- Ends the travel of a motor-driven screw before the capacitor it turns reaches its own end. It turns with the screw and meets a pin on the travelling nut.
- Seat: the screw's plain neck, 16.9 mm across, with a radial hole 2.6 mm across and 2.5 mm deep that sets the dog's angle. Datum: this hole's centre line.
- The pin is 4 mm thick and parallel to the screw, 15 mm from its axis. At the stop its centre is 23.6° round from the datum, and its end is 2.5 mm short of the datum plane.
- One turn earlier the pin's end is 5 mm from that plane and must pass freely.
- The screw's 20 mm thread starts 4.4 mm from the plane, on the pin's side.
- The stop must take a stalled motor's 0.91 N m without jamming.
- Room: 26 mm radius.
- Clean-room equipment, air up to 52 °C; 1,200 a year.

A shoulder that stopped the nut endwise would wedge the thread. This dog is a ring with one arm, and the arm's flank meets the pin side-on. The tangential force is 0.91/0.015 = 61 N, with no thrust along the screw, so the motor can always back away.

Thickness decides whether it works. At 8 mm, the dog reaches 4 mm from the datum plane. It overlaps the pin by 1.5 mm at the stop and stays 0.4 mm off the thread. One turn earlier the arm reaches the pin with 1 mm to spare. While it sweeps the 47° across, the nut comes 2.5 × 47/360 = 0.3 mm nearer, which leaves 0.7 mm.

The arm is 8 mm wide, which puts its flank against the pin at the required angle. It reaches 18 mm from the axis, 1 mm beyond the pin's path. The 24 mm ring stays 1 mm inside the pin's path.

An M4 thread runs down the arm for a dog-point screw that enters the neck's hole. It has 2 mm of steel around it.

The outline is laser-cut from 304 plate, which needs no plating. The 17 mm bore is drilled afterwards, since it has only 0.1 mm of play on the neck.

The model, in OpenSCAD:

```openscad
// Stop dog. Turns with the lead screw and meets the nut's pin side-on, so a stalled motor makes no thrust and cannot jam.
// Z is the screw's axis and starts at one face of the dog; the datum, the centre line of the neck's hole, runs along X at z = DOG_T / 2.

$fn = 96;

DOG_BORE = 17;
DOG_D = 24;
DOG_T = 8;
DOG_W = 8;
DOG_REACH = 18;
HOLE_D = 4;
FILLET_R = 1;
eps = 0.01;

module outline() {
    circle(d = DOG_D);
    translate([0, -DOG_W / 2]) square([DOG_REACH, DOG_W]);
}

module rounded(r) {
    // inner corners, then outer corners
    offset(r = r) offset(delta = -r)
        offset(r = -r) offset(delta = r)
            children();
}

difference() {
    linear_extrude(DOG_T)
        difference() {
            rounded(FILLET_R) outline();
            circle(d = DOG_BORE);
        }

    // radial hole, from the tip into the bore
    translate([0, 0, DOG_T / 2])
        rotate([0, 90, 0])
            cylinder(d = HOLE_D, h = DOG_REACH + eps);
}
```
